- One sheet of the stator core of a small ten-pole servomotor; the core is 36 mm long. About 2 million sheets a year.
- All sizes from the shaft axis.
- Outside: the core is held in a 50 mm H7 aluminium bore whose wall is only 1.6 mm thick in places. The housing is shrunk on, with retaining compound in the bore.
- Inside: a rotor of 29.2 mm turns at up to 9,000 rpm, so flux alternates at 750 Hz.
- Twelve coils, one on each tooth, 68 turns of 0.315 mm wire. A 1.2 mm needle lays them from the bore. Slot liners are 0.2 mm thick.
- Each tooth carries about 0.2 mWb.
- End insulators press four 1.78 mm pegs into the core, 23 mm from the axis, 90 degrees apart, in line with teeth.

At 750 Hz eddy currents decide the sheet, so it is M270-35A, 0.35 mm thick; 103 of them make the core. A progressive die gives one ring a stroke, with no joints in the flux path.

The teeth are 4.2 mm wide: 0.2 mWb over 4.2 × 36 mm is 1.3 T, which leaves some room for the coils' own flux. The 30 mm bore clears the rotor by 0.4 mm all round. Slot openings are 2 mm; with a liner on each side 1.6 mm remains, enough for the needle.

The outside is 50.03 mm, so the thin aluminium wall is stretched by 0.03 mm at most. That grip does not last: on 50 mm, aluminium outgrows steel by about 0.0005 mm per degree, so even 0.03 mm is gone 60 degrees above room temperature, at about 80 °C. A bore at the top of H7, 50.025 mm, leaves only 0.005 mm, which is gone after 10 degrees, at about 30 °C. From there on the retaining compound alone holds the core, and it must not be left out. The peg holes are 1.7 mm, a press fit for the pegs. They lie behind teeth, where the yoke is deeper than behind the slots.

The part in CadQuery (millimetres):

```python
"""Stator lamination."""

import math
import cadquery as cq

TEETH = 12
SHEET_T = 0.35
STATOR_D, STATOR_BORE, TOOTH_W, TIP_AT, YOKE_AT, SLOT_GAP, SLOT_CORNER = 50, 30, 4.2, 15.8, 21.8, 2, 0.4
SHRINK_FIT = 0.03
PEGS = 4
PEG_AT = 23
PEG_HOLE = 1.7
HALF_SLOT = math.radians(180 / TEETH)


def in_slot(x, y):
    """A point beside the upright tooth, seen from the upright slot that lies on its +x side."""
    return x * math.cos(HALF_SLOT) - y * math.sin(HALF_SLOT), x * math.sin(HALF_SLOT) + y * math.cos(HALF_SLOT)


def at_opening(gap, y):
    """Where a line across the upright tooth, at the height y, meets the near side of a gap down the middle of the slot."""
    return in_slot(y * math.tan(HALF_SLOT) - gap / 2 / math.cos(HALF_SLOT), y)


def slot_corners():
    """One upright slot, from its opening round to its opening."""
    half = [
        (-SLOT_GAP / 2, STATOR_BORE / 2 - 1),
        at_opening(SLOT_GAP, TIP_AT),
        in_slot(TOOTH_W / 2, TIP_AT),
        in_slot(TOOTH_W / 2, YOKE_AT),
    ]
    return [*half, (0, YOKE_AT / math.cos(HALF_SLOT)), *[(-x, y) for x, y in half[::-1]]]


# every corner is rounded except those along the slot opening
slot = (
    cq.Workplane("XY")
    .polyline(slot_corners())
    .close()
    .extrude(SHEET_T)
    .edges("|Z")
    .filter(lambda e: abs(abs(e.Center().x) - SLOT_GAP / 2) > 0.01)
    .fillet(SLOT_CORNER)
)

lamination = (
    cq.Workplane("XY")
    .circle((STATOR_D + SHRINK_FIT) / 2)
    .circle(STATOR_BORE / 2)
    .extrude(SHEET_T)
)
for i in range(TEETH):
    lamination = lamination.cut(slot.rotate((0, 0, 0), (0, 0, 1), (i + 0.5) * 360 / TEETH))

pegs = (
    cq.Workplane("XY")
    .polarArray(PEG_AT, 0, 360, PEGS)
    .circle(PEG_HOLE / 2)
    .extrude(SHEET_T)
)

result = lamination.cut(pegs)
```
